A square bar hangs beside one column of a test rig, as a place to fix lines and small instruments. This part holds it from the column's top.

- Column: 90 mm square, flat top, with four M8 threads on a 45 mm square.
- Hanging bar: 45 mm square, its top level with the column's, its centre 335 mm from the column's. It has one M8 thread in its upper end.
- Load: 100 N downward, bar included.
- The column slides along the rig by hand, so the part must have no sharp corners.
- Indoors, 20 a year.

Both tops are at one level, so a straight flat plate can lie across them, and no bend or bracket is needed. I cut it by laser from 12 mm 6061, drill it in a jig and anodise it.

It is 90 mm wide, as wide as the column, and 402.5 mm long, so it ends flush with the column on one side and with the hanging bar on the other. Four 9 mm holes match the column's threads, and a fifth, 335 mm out, takes the bar's screw.

The load acts 290 mm beyond the column's edge and bends the plate by 29 N m. That is 13 MPa, with a sag of about 0.9 mm at the tip. The corners have a 3 mm radius. A single screw lets the bar turn about its own axis if it is knocked, which I accept for so light a load.

The part in CadQuery (millimetres):

```python
"""Mast arm."""

import cadquery as cq

GRID = 45
SLOT = GRID / 2  # half the hanging bar's width
POST = 2 * GRID
PLATE = 12  # thickness
MAST_OUT = 335
CLEAR = {3: 3.4, 4: 4.5, 5: 5.5, 6: 6.6, 8: 9}


def cores(nx, ny):
    return [((i - (nx - 1) / 2) * GRID, (j - (ny - 1) / 2) * GRID) for i in range(nx) for j in range(ny)]


def sheet(xs, width, thickness, radius=3):
    """A plate on z = 0 with rounded corners."""
    return (
        cq.Workplane("XY")
        .center((xs[0] + xs[1]) / 2, 0)
        .rect(xs[1] - xs[0], width)
        .extrude(thickness)
        .edges("|Z")
        .fillet(radius)
    )


arm = sheet((-POST / 2, MAST_OUT + SLOT), POST, PLATE)
holes = (
    cq.Workplane("XY")
    .pushPoints(cores(2, 2) + [(MAST_OUT, 0)])
    .circle(CLEAR[8] / 2)
    .extrude(PLATE)
)

result = arm.cut(holes)
```
